Two ball bearings carry the shaft of a robot's shoulder. They are 25 x 37 x 7 mm and sit in one 37 mm bore. Your part holds their outer rings apart. Two a robot make 80 a year.

From the inner face of the first bearing to that of the second is 37 mm. The bearings' balls and inner rings turn, and so does a sleeve 28.5 mm across on the shaft between them; nothing may touch these. The bearings' outer rings are the only faces to press on.

A plate screwed on with four M3 screws closes the bore and clamps the stack, with 4 kN at most. It seats on the housing's end, and leaves 51 mm between the lip under the first bearing and its own face on the second. The part must slide in by hand after the first bearing. It sits in a closed, dry housing of aluminium.

This is a plain tube, turned and parted from 6061-T6 bar. The housing is aluminium too, so both grow alike with warmth. Only the bearings' 14 mm of steel lag behind, by 14 × 0.012 × 30 = 5 µm over 30 °C, which eases the clamping a little.

The outside is 36.9 mm, 0.1 mm under the bore, so it slides in by hand. The bore is 33.9 mm. That leaves a 1.5 mm wall, thin enough to press on the outer rings only, and 2.7 mm clear of the turning sleeve. Length is the one size that matters for the fit. A tube of 37 mm would not surely clamp: 7 + 37 + 7 = 51 mm just fills the room under the plate, and each bearing may be 0.12 mm narrower than its 7 mm, which leaves the stack up to 0.24 mm loose. So the tube is drawn and parted off at 37.5 mm, with both ends square. At assembly, face one end to suit its own bearings and housing, until the stack is 0.02 to 0.04 mm longer than its room. In a room of just 51 mm that takes off 0.22 to 0.48 mm. The sleeve on the shaft gets the same length, so its designer is asked to make that 37.5 mm long too.

Half-millimetre chamfers inside and out leave a land 0.5 mm wide at each end. Facing widens the land at one end, where the edges are then broken again; the other end keeps the narrow one. Its area is π × 35.4 × 0.5 = 56 mm², so the full 4 kN gives 72 MPa, about a quarter of what the alloy bears before it yields.

The model, in build123d:

```python
"""Shoulder spacer."""

from build123d import *

BEARINGS = {"6902": (15, 28, 7, 19.2), "6705": (25, 32, 4, 27.5), "6805": (25, 37, 7, 28.8)}  # bore, outside, width, inner ring
LEAD_IN = 0.5
HOUSING_LIP = 3
HOUSING_PILOT = 2
SHOULDER_HOUSING = 52
GEAR_BEARING = "6805"
FACING = 0.5  # extra length, faced at assembly until the stack is only 0.02 to 0.04 longer than its room


def stepped(start, *steps, inside=False, edge=LEAD_IN):
    """(radius, z) along a shaft or bore, from steps (diameter, end). Outer corners get a chamfer; a circlip's groove stays sharp."""
    out, sign = [], -1 if inside else 1
    spans = list(zip([start] + [end for _, end in steps], steps))
    for k, (z0, (d, z1)) in enumerate(spans):
        def broken(other):
            if not 0 <= other < len(spans):
                return True
            return sign * (d - spans[other][1][0]) / 2 > edge + 0.6 and z1 - z0 > 2 * edge and not (inside and d < 15)
        out += [(d / 2 - sign * edge, z0), (d / 2, z0 + edge)] if d and broken(k - 1) else [(d / 2, z0)]
        out += [(d / 2, z1 - edge), (d / 2 - sign * edge, z1)] if d and broken(k + 1) else [(d / 2, z1)]
    return out


def half_section(outside, inside=None):
    """The sketch that a turned piece is revolved from."""
    with BuildSketch(Plane.XZ) as section:
        with BuildLine():
            Polyline(*outside, *(inside or [(0, outside[0][1]), (0, outside[-1][1])])[::-1], close=True)
        make_face()
    return section.sketch


def tube_profile(d, bore, length):
    edge = min(LEAD_IN, (d - bore) / 6)
    return stepped(0, (d, length), edge=edge), stepped(0, (bore, length), inside=True, edge=edge)


SHAFT_D, SEAT_D, BEARING_W = BEARINGS[GEAR_BEARING][:3]


def spacer_size(bearing, length, inner=False):
    """Holds the two outer rings apart, or the two inner ones: that one backs them while the shaft is pressed in, so that the balls carry nothing."""
    bore, outside, _, ring = BEARINGS[bearing]
    return (ring - 0.3, bore + 0.1, length) if inner else (outside - 0.1, outside - 3.1, length)


def between_bearings(length):
    return length + HOUSING_PILOT - HOUSING_LIP - 2 * BEARING_W


profile = tube_profile(*spacer_size(GEAR_BEARING, between_bearings(SHOULDER_HOUSING) + FACING))

with BuildPart() as piece:
    revolve(half_section(*profile), Axis.Z)

result = piece.part
```
